- A towing arm swings about this fixed upright shaft on a mobile robot.
- Heights are from the swivel's middle, up positive.
- A fixed tube, bore 25, surrounds it from -53.5 to +55. An 8 m6 pin, 50 long, through the tube at 0 keeps the shaft from turning.
- Two 6205 bearings (25 × 52 × 15): the upper inner ring from +55 to +70, to be kept from rising; the lower from -70 to -55, free to slide.
- A brake hub with a 25.2 bore is welded on between +79.5 and +87.
- A brake screw, M10, enters from above. Its tip comes down to +75, and lower as the linings wear by up to 6 mm. It pulls 4 kN.
- At the foot, a holder with an 8 mm spigot, 8 long, centres an encoder magnet.
- Loads: 103 N m of brake torque; 3.8 kN sideways on a bearing.
- 300 a year.

The bearings must slide on by hand yet run true, so the shaft is turned from S355 and ground to 24.98 mm. S355 also welds well to the brake hub. It is 162 mm long, from -71 to +91, with 1 mm chamfers.

A groove at +70, 23.9 mm across and 1.3 wide, takes a circlip over the upper bearing. The lower bearing gets none, so it can float. The M10 thread goes 26 mm deep, to +65, which leaves the screw room to follow the linings. At the foot an 8 mm bore, 11 mm deep, holds the magnet on the axis.

Torque leaves through the cross hole, which is 8 H7, reamed through tube and shaft together at fitting so that they line up. A hole of 7.97 mm would be too tight: the pin is about 0.04 mm larger, and pressing it through 50 mm of steel would take nearly 40 kN, or 750 MPa in the pin. In 8 H7 the pin sits between 0.015 mm tight and 0.009 mm loose, so retaining compound secures it. The tube's designer is asked for the same 8 H7 hole. The hole is the weakest section: 103 N m over about 2,150 mm³ gives 48 MPa. Bending is low because the tube reaches to within 9 mm of the lower bearing's middle: 3.8 kN × 9 mm is 34 N m, or 22 MPa.

The model, in build123d:

```python
"""Swivel shaft. z = 0 is the floor, 496 below the swivel's middle."""

import math
from build123d import *

LOW = (Align.CENTER, Align.CENTER, Align.MIN)
GROOVES = {12: (11.5, 1.1), 16: (15.2, 1.1), 25: (23.9, 1.3)}  # for circlips DIN 471
SWIVEL_Z = 496
SWIVEL_TUBE_L = 88
NOSE_L = 11
SHAFT_D, SHAFT_Z, SHAFT_PIN = 25, (425, 587), 8  # the pin's hole is 8 H7, reamed together with the tube at fitting
HOLDER_SPIGOT = (8, 8)
BEARING = (25, 52, 15)
CIRCLIP_Z = SWIVEL_TUBE_L / 2 + NOSE_L + BEARING[2]  # from the swivel's middle


def outline(corners, wall=0):
    """A face through corners (u, v) or (u, v, radius), moved in by wall."""
    if sum(a[0] * b[1] - b[0] * a[1] for a, b in zip(corners, corners[1:] + corners[:1])) < 0:
        corners = corners[::-1]
    points, rounds = [Vector(*c[:2]) for c in corners], []
    for k, corner in enumerate(corners):
        come, go = (points[k] - points[k - 1]).normalized(), (points[(k + 1) % len(points)] - points[k]).normalized()
        turn = math.atan2(come.cross(go).Z, come.dot(go))
        inward = Vector(0, 0, 1).cross(come + go).normalized()
        tip = points[k] + inward * (wall / math.cos(turn / 2))
        radius = corner[2] - math.copysign(1, turn) * wall if len(corner) > 2 and corner[2] else 0
        back = radius * abs(math.tan(turn / 2))
        rounds.append((tip - come * back, tip + inward * math.copysign(radius / math.cos(turn / 2) - radius, turn), tip + go * back))
    with BuildSketch(mode=Mode.PRIVATE) as shape:
        with BuildLine():
            for (start, middle, end), (onward, _, _) in zip(rounds, rounds[1:] + rounds[:1]):
                if (end - start).length > 1e-6:
                    ThreePointArc(start, middle, end)
                if (onward - end).length > 1e-6:
                    Line(end, onward)
        make_face()
    return shape.sketch


def across(x):
    """The sketch plane at x, with y to the right and z up."""
    return Plane.YZ.offset(x)


def level(z):
    return Plane.XY.offset(z)


def tan(degrees):
    return math.tan(math.radians(degrees))


def discs(diameter, points):
    with BuildSketch(mode=Mode.PRIVATE) as circles:
        with Locations(*points):
            Circle(diameter / 2)
    return circles.sketch


def prism(plane, sketch, depth, both=False):
    """A sketch laid on a plane and extruded, to add to a piece or to cut from it."""
    with BuildPart(mode=Mode.PRIVATE) as solid:
        with BuildSketch(plane):
            add(sketch)
        extrude(amount=depth, both=both)
    return solid.part


def holes(plane, diameter, points, depth, both=False):
    return prism(plane, discs(diameter, points), depth, both)


def spun(profile):
    """A solid of revolution about z, through corners (radius, z)."""
    with BuildPart(mode=Mode.PRIVATE) as solid:
        with BuildSketch(Plane.XZ):
            add(outline(profile))
        revolve(axis=Axis.Z)
    return solid.part


def groove(shaft, z, way):
    """What a circlip's groove takes from a shaft, from z onward."""
    root, width = GROOVES[shaft]
    return prism(level(z), discs(shaft + 2, [(0, 0)]) - discs(root, [(0, 0)]), way * width)


CUT = dict(mode=Mode.SUBTRACT)
SHAFT_FIT, SHAFT_THREAD, HOLDER_BORE_L = SHAFT_D - 0.02, 26, HOLDER_SPIGOT[1] + 3

with BuildPart() as shaft:
    with Locations((0, 0, SHAFT_Z[0])):
        Cylinder(SHAFT_FIT / 2, SHAFT_Z[1] - SHAFT_Z[0], align=LOW)
    chamfer(shaft.edges().filter_by(GeomType.CIRCLE), 1)
    add(holes(across(0), SHAFT_PIN, [(0, SWIVEL_Z)], SHAFT_D, True), **CUT)
    add(holes(level(SHAFT_Z[1]), 10, [(0, 0)], -SHAFT_THREAD), **CUT)
    add(groove(SHAFT_D, SWIVEL_Z + CIRCLIP_Z, 1), **CUT)
    r, foot = HOLDER_SPIGOT[0] / 2, SHAFT_Z[0]
    add(spun([(0, foot), (r + 0.5, foot), (r, foot + 0.5), (r, foot + HOLDER_BORE_L), (0, foot + HOLDER_BORE_L + r * tan(20))]), **CUT)

result = shaft.part
```
